Design the thigh socket of a powered leg for a 100 kg wearer; five a year, each to a different limb later. Heights are from the underside. Angles run anticlockwise from above, with 0° toward the other leg.
- **Limb form:** round, 127 mm across at height 60, about 150 at the top. The brim is 200 high at the groin and 240 at the hip.
- **Below:** a 51 mm square pyramid plate with four M6 screws on a 36 mm square, centred 4 mm outward and 3 mm rearward of the axis. They pull on a metal anchor inside: a plate 50 square and 4 thick, with 12 mm bosses, 14 long overall.
- **Electrodes:** eleven at height 135, every 30° except 180°; 4 mm stems, 12 mm domes inside.
- **Amplifier board:** 48 × 46 mm at 180°, height 75, under a lid.
- **Valve:** 10 mm body, low at 287°.

It carries 1,200 N in walking and 2,240 N at proof. The proof load comes at a slant, 15° on the heel and 20° on the forefoot, and so also bends the socket fore and aft with up to 177 N m at its underside. In swing, suction must hold a 6.5 kg leg twice over.

Each socket follows another limb, so I sinter it from PA12 and need no mould. Sintered nylon leaks, so the skin is sealed with paint.

Suction needs little pressure: 9 kPa over the 136 mm bore at mid-height gives 131 N, against 128 N for twice the leg's weight.

The wall is about 3.1 mm in the curve of the bowl, 3.5 at the bowl's top and 3 at the brim, whose edges are rounded by 1.2 mm for the skin. The floor is 14 mm thick, equal to the anchor's length. Its bosses pass through and meet the pyramid plate, so the M6 screws clamp metal to metal and don't creep into nylon. Sintering can leave the floor 0.3 mm too thick. In a recess no deeper than the anchor's plate, the bosses would then stop short of the pyramid plate, and the screws would squeeze nylon and work loose: even 0.1 mm takes some 33 kN to squeeze down, about the whole preload of all four. So the recess is 4.5 mm deep, 0.5 more than the plate, and the anchor is bonded in after painting, with socket and bosses standing on one flat table. The bosses then end level with the underside, and adhesive fills the gap of 0.2 to 0.8 mm under the anchor's plate. The anchor's plate lies flush in a recess with 0.3 mm of play all round for adhesive.

The amplifier sits in a pocket grown onto the outer side, with posts for its two screws and open edges for the leads. Near its top the pocket's flat floor cuts into the wall and leaves 2.7 mm. Each electrode has a 4.2 mm hole and a 13 mm seat inside. The valve gets a flat pad on the curved bowl. Strength at the proof load is still to be tested.

The part in CadQuery (millimetres):

```python
"""Socket. Held on by suction: the thigh seals the wall and drives the air out through the valve. 9 kPa carries twice the leg's weight."""

import math
import cadquery as cq


def polar(radius, angle, centre=(0, 0)):
    return centre[0] + radius * math.cos(math.radians(angle)), centre[1] + radius * math.sin(math.radians(angle))


FOUR_HOLE = 36
SOCKET_AXIS, SOCKET_WALL, SOCKET_FLOOR = (4, -3), 3.5, 14
ANCHOR_W, ANCHOR_T, ANCHOR_R, ANCHOR_BOSS = 50, 4, 7, 12
ANCHOR_BED = 0.5  # adhesive under the anchor's plate, so that a floor sintered 0.3 too thick can't lift the bosses
BOWL = [(35, 0), (50, 14), (62, 32), (67, 60)]
SOCKET_RIDGE, SOCKET_LIP = (66.2, 56, 1.8), (36.5, 2, 2)  # beads round the bowl: radius, height, and their own radius
BRIM, BRIM_DIP, BRIM_WALL = (80, 250), 50, 3
ELECTRODE_H, ELECTRODE_ANGLES = 135, range(210, 511, 30)
VALVE, VALVE_SLOPE, VALVE_D, VALVE_HEAD = (287, 49.3, 11), 42, 10, (15, 3.5)  # angle round the socket, radius and height of its seat
POD, POD_H, POD_FACE, POD_BOARD, POD_FLOOR = (54, 66), 75, 79, 72, 69.5
POD_PLUGS = {"lead": (20.8, 0), "electrodes": (-4, 19.8)}
POD_SCREWS = [(-21.5, 27.5), (21.5, -27.5)]
AMPLIFIER_HOLES = [(-20, -19), (20, 19)]


def holes(points, d, mouth, end, plane="XY"):
    """Holes from the level of their mouth to that of their end."""
    return cq.Workplane(plane).workplane(offset=mouth).pushPoints(points).circle(d / 2).extrude(end - mouth)


def rounded_blocks(points, size, radius, start, end, plane="XY"):
    """Blocks with rounded corners, from one level of the plane to another."""
    outline = cq.Sketch().rect(*size).vertices().fillet(radius)
    return cq.Workplane(plane).workplane(offset=start).pushPoints(points).placeSketch(outline).extrude(end - start)


def corners(size, margin=0, centre=(0, 0)):
    return [(centre[0] + i * (size[0] / 2 - margin), centre[1] + j * (size[1] / 2 - margin)) for i in (-1, 1) for j in (-1, 1)]


AXIS = [(0, 0)]
SOCKET_SLANT = math.degrees(math.atan2(BRIM[0] - BOWL[-1][0], BRIM[1] - BOWL[-1][1]))
POD_PLANE = cq.Plane((0, 0, POD_H), (0, -1, 0), (-1, 0, 0))
SOCKET_SCREWS = corners((FOUR_HOLE, FOUR_HOLE), centre=(-SOCKET_AXIS[0], -SOCKET_AXIS[1]))


def socket_radius(height):
    return BOWL[-1][0] + (height - BOWL[-1][1]) * math.tan(math.radians(SOCKET_SLANT))


def skin_plane(angle, radius, height, slope):
    """On the socket's skin, with z pointing out."""
    turn = cq.Location((0, 0, 0), (0, 0, 1), angle)
    return cq.Plane(turn * cq.Location((radius, 0, height), (0, 1, 0), 90 + slope))


VALVE_PLANE = skin_plane(*VALVE, VALVE_SLOPE)


def socket_body(bowl, brim):
    return (
        cq.Workplane("XZ")
        .spline(bowl, tangents=[polar(1, 35), polar(1, 90 - SOCKET_SLANT)])
        .lineTo(*brim)
        .lineTo(0, brim[1])
        .lineTo(0, bowl[0][1])
        .close()
        .revolve(360, (0, 0, 0), (0, 1, 0))
    )


# the inside takes the shape of each wearer's cast, with a seat for the ischium; here it is round
socket = socket_body(BOWL, BRIM)
inside = socket_body([(BOWL[0][0] + 6, SOCKET_FLOOR)] + [(r - SOCKET_WALL, h) for r, h in BOWL[2:]], (BRIM[0] - BRIM_WALL, BRIM[1]))

for radius, height, bead in (SOCKET_RIDGE, SOCKET_LIP):
    socket = socket.union(
        cq.Workplane("XZ")
        .moveTo(0, height - bead)
        .lineTo(radius, height - bead)
        .threePointArc((radius + bead, height), (radius, height + bead))
        .lineTo(0, height + bead)
        .close()
        .revolve(360, (0, 0, 0), (0, 1, 0))
    )

socket = (
    socket.union(rounded_blocks(AXIS, POD, 5, POD_FACE, POD_FACE - 28, POD_PLANE))
    .union(cq.Workplane(VALVE_PLANE).circle(VALVE_HEAD[0] / 2 + 1).extrude(-SOCKET_WALL))
    .cut(inside)
    .cut(holes(AXIS, VALVE_D + 0.2, 0, -3 * SOCKET_WALL, VALVE_PLANE))
)

# the brim is high on the hip's side and low at the groin
brim_cut = (
    cq.Workplane("XZ")
    .workplane(offset=-2 * BRIM[0])
    .moveTo(BRIM[0] - 20, BRIM[1] - BRIM_DIP + 260)
    .circle(260)
    .extrude(4 * BRIM[0])
)
socket = socket.cut(brim_cut)
socket = socket.edges().filter(lambda edge: edge.BoundingBox().zmin > ELECTRODE_H).fillet(1.2)

screw_posts = [(x + math.copysign(2, x), y + math.copysign(2, y)) for x, y in POD_SCREWS]
pocket = rounded_blocks(AXIS, (POD[0] - 4, POD[1] - 4), 3, POD_FLOOR, POD_FACE, POD_PLANE).cut(
    rounded_blocks(screw_posts, (11, 11), 3.5, POD_FLOOR, POD_FACE, POD_PLANE)
)
socket = socket.cut(pocket)

# ways out for the leads
pod_board = cq.Workplane(POD_PLANE).workplane(offset=POD_BOARD)
socket = socket.cut(
    pod_board.moveTo(POD[0] / 2, POD_PLUGS["lead"][1]).rect(8, 11).extrude(POD_FACE - POD_BOARD)
)
pod_board = cq.Workplane(POD_PLANE).workplane(offset=POD_BOARD)
socket = socket.cut(
    pod_board.moveTo(POD_PLUGS["electrodes"][0], POD[1] / 2).rect(18, 8).extrude(POD_FACE - POD_BOARD)
)

socket = (
    socket.union(cq.Workplane(POD_PLANE).workplane(offset=POD_FLOOR).pushPoints(AMPLIFIER_HOLES).circle(3.5).extrude(POD_BOARD - POD_FLOOR))
    .cut(holes(POD_SCREWS, 3.5, POD_FACE, POD_FACE - 6, POD_PLANE))
    .cut(holes(AMPLIFIER_HOLES, 3.5, POD_BOARD, POD_BOARD - 6, POD_PLANE))
    .cut(holes(SOCKET_SCREWS, ANCHOR_BOSS + 0.6, 0, SOCKET_FLOOR))
    .cut(
        rounded_blocks(
            [(-SOCKET_AXIS[0], -SOCKET_AXIS[1])],
            (ANCHOR_W + 0.6, ANCHOR_W + 0.6),
            ANCHOR_R,
            SOCKET_FLOOR - ANCHOR_T - ANCHOR_BED,
            SOCKET_FLOOR,
        )
    )
)

for angle in ELECTRODE_ANGLES:
    place = skin_plane(angle, socket_radius(ELECTRODE_H), ELECTRODE_H, SOCKET_SLANT)
    socket = socket.cut(holes(AXIS, 4.2, 1, -SOCKET_WALL, place))
    socket = socket.cut(holes(AXIS, 13, 1 - SOCKET_WALL, -SOCKET_WALL - 2, place))

result = socket
```
